Please design the pivot for the cam handle of a drive tray. Along its axis, from the tray's middle, it meets:

- the handle's hub, which bears on two ribs from 2.2 to 4.2 mm out on each side, bore 2.2 mm;
- plastic cheeks from 4.4 to 6.6 mm out on each side, holes 1.95 mm;
- steel ears from 6.7 to 7.2 mm out on each side, holes 2.1 mm.

When someone hauls on a stuck drive, the hub pulls on it with 320 N, and the ears must take it. The cheeks can't be relied on for help. It goes in from one side at the end of assembly, must stay in for good without another part, and may stand out to 8 mm from the middle on the side it goes in from, and to 7.4 mm on the other, where a light spring finger lies over its end. Indoor air. 300,000 a year.

The ribs load the pin 3.2 mm from the middle, and the ears hold it at 6.95 mm. Each side carries 160 N, so the moment is 160 x 3.75 = 600 N·mm. On a 2 mm shank that is 600 / 0.785 = 760 MPa, too much for soft stainless wire. I choose stainless 420, hardened.

The shank is 2 mm: loose in the hub and ears, and 0.05 mm tight in the cheeks. That keeps it in place at first, but not for good: the plastic is stretched by 2.6% and creeps, and a smooth pin can then work its way out. So it has a diamond knurl on the first 2.6 mm under its head, rolled up to 2.04 to 2.08 mm before hardening: this passes the first ear's hole and bites into 2 mm of the cheek behind it. The model shows the knurl as a plain band, 2.06 mm across its crests.

A head 3 mm across and 0.4 thick stops against the first ear, 7.6 mm out with its top. It is small enough to be cold headed from the wire in one blow.

The shank is 14.6 mm long. It ends 0.2 mm beyond the far ear, and that last 0.2 mm is chamfered to find the holes, so the ear bears on the full diameter.

The model, in OpenSCAD:

```openscad
// Hinge pin. z runs from under its head, 7.2 mm from the tray's middle, to its tip on the other side.

$fn = 96;

pin_d = 2;
pin_l = 14.6;
pin_head = [3, 0.4];
pin_knurl = [2.06, 2.6];  // diamond knurl under the head, rolled to 2.04 to 2.08; drawn as a plain band over its crests

// The hinge pin's half section, from its head to its tip.
module pin_profile() {
    head = pin_head[0];
    height = pin_head[1];
    knurl = pin_knurl[0];
    end = pin_knurl[1];
    r = pin_d / 2;
    polygon([
        [0, -height],
        [head / 2, -height],
        [head / 2, 0],
        [knurl / 2, 0],
        [knurl / 2, end],
        [r, end],
        [r, pin_l - 0.2],
        [r - 0.2, pin_l],
        [0, pin_l]
    ]);
}

rotate_extrude() pin_profile();
```
